- Leads cooled smoke, 1 l/s under suction, from a hose into a filter box.
- Datum: back face of the box's inlet flange, on the axis of its hole; forward is away from the box.
- Flange: 4 mm thick, with a 16.2 mm hole; the joint must be gas-tight.
- Hose: silicone, 16 mm bore, 22 mm outside, held by a clip. It must not bend tighter than a 66 mm radius.
- The hose starts at a cooler spigot 172 mm to the left, level with the datum and pointing forward.
- A cover closes the space 90 mm in front of the datum.
- The smoke is damp and carries traces of tar.
- Quantity: 200 a year.

The hose leaves the cooler pointing forward and must enter the box pointing back. To make the whole turn it would need a spigot of about 20 mm, its 66 mm bend and half its own width, 97 mm in all, and there are only 90 mm. So the pipe makes half of the turn.

The pipe's axis stands 70 mm in front of the datum. That admits the hose's 66 mm bend, and the hose's outside, at 81 mm, still clears the cover by 9 mm. The free end lies 68 mm to the left.

Stainless 304 tube, 16 × 1.5 mm, fits the hose and can be welded into the flange. Its 13 mm bore carries 1 l/s at 0.001 / 0.000133 = 7.5 m/s. The bend radius is 32 mm, twice the tube's diameter. It leaves 36 mm of straight tube for hose and clip, and 38 mm at the flange end. One bend in one plane needs no joint inside the smoke path.

CAD program (CadQuery, mm):

```python
"""Inlet pipe. Takes the hose from the cooler. The origin is the datum; +z is forward, -x is left."""

import cadquery as cq

INLET_REACH = 70
INLET_D = 16
INLET_WALL = 1.5
INLET_BEND = 32
INLET_END = 68

path = (
    cq.Workplane("XZ")
    .moveTo(0, 0)
    .lineTo(0, INLET_REACH - INLET_BEND)
    .tangentArcPoint((-INLET_BEND, INLET_REACH), relative=False)
    .lineTo(-INLET_END, INLET_REACH)
)

pipe = (
    cq.Workplane("XY")
    .circle(INLET_D / 2)
    .circle(INLET_D / 2 - INLET_WALL)
    .sweep(path)
)

result = pipe
```
